Where a servo motor's encoder lead leaves the rear cap, the outlet overhangs the motor's body and is open towards the shaft end. This part closes it. Origin: the motor's axis, y up.

- The body's edge is at y 30. The part lies flush with the body's rear face and presses a 1 mm gasket against the outlet.
- The outlet is 24 wide up to y 38 and narrows to 17.6 at y 46, with its corners rounded 1.5. The opening into the cap, round the lead, is 7.2 wide and runs from y 35.3 to 44.6.
- It has two pilot holes for 2.2 tapping screws at (±7.2, 41), each in a collar 3.8 across that stops the gasket at 0.8.
- The 5.5 lead passes at (0, 41) in a rubber sleeve 7.1 across, which must be pressed on the lead.
- A pull on the lead bears on this part through a clamp, 8.7 across with its ear.
- Oil mist, water jets, about 100 °C. Quantity: 30,000 a year.

I mould a flat plate in glass-filled PBT, which stays stiff at 100 °C and stands oil.

The outline repeats the outlet's, so the gasket is backed right to its edge, except at the two lower corners. These are rounded 1.5 too, where the outlet runs straight on, and leave a little of the gasket bare, well away from the opening. It starts at y 30.2, just clear of the body. The plate is 2 thick, and its sides lean 2° to leave the mould.

The middle hole is 6.9 for a sleeve of 7.1, so the rubber is squeezed on the lead as the plate goes on. The clamp's ear can't pass that hole, so a pull ends on the plate.

The screw holes are 2.5. That passes the 2.2 screws and leaves a ring 0.65 wide to bear on each 3.8 collar. About 2.5 of plastic remains between each screw hole and the middle one.

The lower edge lies 10.8 from the screws and will yield a little. The tight part of the seal is therefore the part near the screws. The opening lies there too, and ends 5.7 below them.

The model, in build123d:

```python
"""Lead plate."""

from build123d import *

TOWER_FOOT = (12, 30.2)
TOWER_SHOULDER = (12, 38)
TOWER_TOP = (8.8, 46)
PLATE_T, PLATE_SCREW_X, ENCODER_LEAD_Y, ENCODER_LEAD_D = 2, 7.2, 41, 5.5
SIDES = (-1, 1)
PLATE_SCREWS = [(a * PLATE_SCREW_X, ENCODER_LEAD_Y) for a in SIDES]
WAYS = {"+X": (1, 0, 0), "-X": (-1, 0, 0), "+Y": (0, 1, 0), "-Y": (0, -1, 0), "+Z": (0, 0, 1), "-Z": (0, 0, -1)}


def laid(sketch, way, level):
    """The sketch at that level of an axis, looking along way; its coordinates are the other two axes, in x, y, z order."""
    plane = {"X": Plane.YZ.offset(level), "Y": Plane.XZ.offset(-level), "Z": Plane.XY.offset(level)}[way[1]]
    return Sketch([face if face.normal_at().dot(Vector(WAYS[way])) > 0 else -face for face in (plane * sketch).faces()])


def discs(way, level, centres, d):
    with BuildSketch() as sketch:
        with Locations(*centres):
            Circle(d / 2)
    return laid(sketch.sketch, way, level)


def outline(way, level, corners, r=0):
    with BuildSketch() as sketch:
        Polygon(*corners, align=None)
        if r:
            fillet(sketch.vertices(), r)
    return laid(sketch.sketch, way, level)


def mirrored(half):
    """The corners of an outline that is symmetric about its second axis."""
    return [*half, *[(-u, v) for u, v in reversed(half)]]


COLLAR_OUT = ENCODER_LEAD_D + 1.6

with BuildPart() as plate:
    extrude(outline("-Z", 0, mirrored([TOWER_FOOT, TOWER_SHOULDER, TOWER_TOP]), 1.5), PLATE_T, taper=2)
    extrude(discs("-Z", 0, [(0, ENCODER_LEAD_Y)], COLLAR_OUT - 0.2), PLATE_T, mode=Mode.SUBTRACT)
    extrude(discs("-Z", 0, PLATE_SCREWS, 2.5), PLATE_T, mode=Mode.SUBTRACT)

result = plate.part
```
